- Wheel centre for a 1.4 kg model racing car; the same part at all four corners, so 8,000 a year. Looks matter: it should read as a racing wheel.
- Datum: the end face of the driving hexagon, on the wheel's axis.
- Hexagon: 12 mm across flats, 5.5 mm long, on the inboard side. An M4 screw or lock nut holds the wheel from outside. The nut is 5 mm high and must not stand out beyond the wheel.
- Tyre: 26 mm wide, its middle 1 mm outboard of the datum. It is of natural rubber, and its beads are 47 mm in diameter as made and sit stretched by 1 mm. They are glued on.
- Inside the front wheels, steering parts come to within 7.5 mm inboard of the datum, up to 18 mm from the axis.
- Load: 0.45 N m at motor stall, and 4 N of weight.

At 8,000 a year a spoked wheel should be moulded. ABS gives a good surface for metallising and lacquer.

The tyre's bed is 48 mm in diameter, so the beads stretch by 1 mm, between flanges of 52 mm. To pass a flange they stretch by 5 mm, or about 11%, which natural rubber takes easily. Two slides in the mould form this groove. Inside, the barrel is at least 44.4 mm across, which leaves the steering parts room.

The hexagon pocket is 12.15 mm across flats and 5 mm deep, so the hexagon's end bears on its floor. That floor is 3 mm thick with a 4.2 mm hole. The hub leaves about 1.4 mm outside the pocket's corners.

Ten spokes, 3.2 mm deep, curve outward from the hub to the rim's face 14 mm outboard. The nut ends at 8 mm and so lies well inside. At stall each spoke carries 0.45 / (0.022 × 10) = 2 N. Over 13.6 mm that bends its 2.7 mm root to about 7 MPa, so the spokes can stay slim.

CAD program (build123d, mm):

```python
"""Rim."""

import math
from build123d import *

M4_CLEAR = 4.2
POCKET_AF, POCKET_DEPTH = 12.15, 5
RIM_W, RIM_FACE, RIM_FLOOR = 26, 14, 3
RIM_R, RIM_SEAT_R, RIM_BORE_R, RIM_FLANGE = 26, 24, 22.2, 1.4
RIM_HUB_R, RIM_HUB_TOP, RIM_RECESS_R = 8.6, 4.6, 4.6
SPOKES, SPOKE_ROOT_W, SPOKE_TIP_W, SPOKE_DEPTH = 10, 2.7, 4, 3.2
UP = (Align.CENTER, Align.CENTER, Align.MIN)
CUT = Mode.SUBTRACT


def rounds(d, zs, at=((0, 0),), mode=Mode.ADD):
    with Locations(*[(x, y, min(zs)) for x, y in at]):
        Cylinder(d / 2, abs(zs[1] - zs[0]), align=UP, mode=mode)


def outline(points, plane=Plane.XY):
    with BuildSketch(plane) as sketch:
        with BuildLine():
            Polyline(*points, close=True)
        make_face()
    return sketch.sketch


def turned(points, mode=Mode.ADD):
    """Revolves (radius, z) points about z."""
    revolve(outline(points, Plane.XZ), Axis.Z, mode=mode)


def hexagon(af, zs, mode=Mode.ADD, taper=0):
    with BuildSketch(Plane.XY.offset(zs[0])) as sketch:
        RegularPolygon(af / 2, 6, major_radius=False)
    extrude(sketch.sketch, amount=zs[1] - zs[0], taper=taper, mode=mode)


def slope(degrees):
    return math.tan(math.radians(degrees))


def spoke_curve(below=0):
    """Three points of the dished face, from the hub out to the rim."""
    return [(r, z - below) for r, z in ((RIM_HUB_R - 2, RIM_HUB_TOP - 0.6), (14, 10.6), (RIM_BORE_R + 0.8, RIM_FACE))]


back, parting, lip = RIM_FACE - RIM_W, RIM_FACE - SPOKE_DEPTH, RIM_SEAT_R + 0.4
with BuildPart() as spoke:
    for z in (-1, RIM_FACE + 1):
        grow = (RIM_FACE - z) * slope(1)
        root, tip = SPOKE_ROOT_W / 2 + grow, SPOKE_TIP_W / 2 + grow
        with BuildSketch(Plane.XY.offset(z)):
            Polygon((RIM_RECESS_R + 1, -root), (RIM_R, -tip), (RIM_R, tip), (RIM_RECESS_R + 1, root), align=None)
    loft()
    with BuildSketch(Plane.XZ):
        with BuildLine():
            front, rear = ThreePointArc(*spoke_curve()), ThreePointArc(*spoke_curve(SPOKE_DEPTH))
            Line(front @ 0, rear @ 0)
            Polyline(front @ 1, (lip + 0.4, RIM_FACE), (lip + 0.4, RIM_FACE - 1.2), (RIM_BORE_R + 0.8, RIM_FACE - 1.2), rear @ 1)
        make_face()
    revolve(axis=Axis.Z, mode=Mode.INTERSECT)
with BuildPart() as rim:
    turned([(RIM_BORE_R + 0.3, back), (RIM_R, back), (RIM_R, back + RIM_FLANGE), (RIM_SEAT_R, back + RIM_FLANGE + 0.4),
            (RIM_SEAT_R, RIM_FACE - RIM_FLANGE - 0.4), (RIM_R, RIM_FACE - RIM_FLANGE), (RIM_R, RIM_FACE), (lip, RIM_FACE),
            (lip - 0.4, RIM_FACE - 0.8), (RIM_BORE_R + 0.5, RIM_FACE - 1), (RIM_BORE_R, parting)])
    turned([(0, -POCKET_DEPTH), (RIM_HUB_R - 0.15, -POCKET_DEPTH), (RIM_HUB_R, RIM_FLOOR + 0.3), (RIM_RECESS_R + 1.2, RIM_HUB_TOP),
            (RIM_RECESS_R + 0.2, RIM_HUB_TOP), (RIM_RECESS_R, RIM_FLOOR), (0, RIM_FLOOR)])
    with PolarLocations(0, SPOKES):
        add(spoke.part)
    hexagon(POCKET_AF, (0, -POCKET_DEPTH), CUT, taper=-0.6)
    rounds(M4_CLEAR, (0, RIM_FLOOR), mode=CUT)

result = rim.part
```
